A clockwork instrument's case is open underneath, and this bar crosses the opening along one wall, carrying two feet and one turn latch of a removable hatch. Measure from the centre of the case's lower edge, x toward that wall and y along it. The side walls leave 109 mm for the bar's length and 6 mm of height; the wall's inner face is at x = 53.9 and leans inward 12.5°. The hatch ends at x = 32.2. Above the bar, rails run from y = ±41 outward, with pilots for 2 mm wood screws at x = 39.5, y = ±46. The feet are 13 mm across with pegs 3.94 mm thick and 4 mm long, at x = 49, y = ±45; the latch turns on a 1.6 x 6 screw at x = 38, y = 20. A foot may take 50 N. Repairers remove the bar, and 2,000 are needed a year.

The bar has to come off cleanly and pass foot loads into the case. I make it from mahogany, sawn, routed and varnished, 6 mm thick to fill its housing and 108.8 mm long, which leaves 0.1 mm at each end.

Its outer edge is bevelled at 12.5° to follow the wall. The inner edge stands at x = 32.5, so the hatch has 0.3 mm of play.

The feet sit close to the rails and their screws, so their 50 N hardly bends the bar. Their peg holes are 4 mm wide and 4.3 mm deep: the peg seats on its shoulder, and 1.7 mm of wood remains above.

Two 2.2 mm clearance holes are countersunk from below to 4 mm. The screw heads lie about 1 mm clear of the feet, so a repairer can undo them with the feet glued in. The latch gets a 1.1 mm pilot, 5.2 mm deep.

CAD program (OpenSCAD, mm):

```openscad
// Front slat.

$fn = 96;

LEAN = 12.5;
BASE = 60;
FOOT = 11;
WALL = 6;
SLAT_T = 6;
SLAT_X = 32.5;
SLAT_HALF = 54.5;
LATCH_AT = [38, 20];
SLAT_SCREW_X = 39.5;
SLAT_SCREW_Y = 46;
FOOT_X = 49;
FOOT_Y = 45;
PEG_D = 4;
PEG_L = 4;
FIT = 0.1;
PILOT = 1.1;
PILOT_DEEP = 5.2;
COS = cos(LEAN);
TAN = tan(LEAN);
M2_CLEAR = 2.2;
M2_HEAD = 4;
eps = 0.01;

// Half the case's width at height z, at a depth under its faces.
function half(z, depth = 0) = BASE - (z - FOOT) * TAN - depth / COS;

SLAT_SCREWS = [for (y = [-1, 1]) [SLAT_SCREW_X, y * SLAT_SCREW_Y]];

feet = [-FOOT_Y, FOOT_Y];

// A blind hole that is drilled from below.
module hole(d, depth) {
    translate([0, 0, -eps])
        cylinder(d = d, h = depth + eps);
}

// A through hole for a screw that is driven from below, with a 90 degree countersink.
module csk_hole(d, head) {
    hole(d, SLAT_T + eps);
    translate([0, 0, -eps])
        cylinder(r1 = head / 2 + eps, r2 = 0, h = head / 2 + eps);
}

module bar() {
    difference() {
        rotate([90, 0, 0])
            linear_extrude(height = 2 * (SLAT_HALF - FIT), center = true)
                polygon([
                    [SLAT_X, 0],
                    [half(FOOT, WALL), 0],
                    [half(FOOT + SLAT_T, WALL), SLAT_T],
                    [SLAT_X, SLAT_T],
                ]);

        for (y = feet)
            translate([FOOT_X, y, 0])
                hole(PEG_D, PEG_L + 0.3);

        translate(concat(LATCH_AT, 0))
            hole(PILOT, PILOT_DEEP);

        for (p = SLAT_SCREWS)
            translate(concat(p, 0))
                csk_hole(M2_CLEAR, M2_HEAD);
    }
}

bar();
```
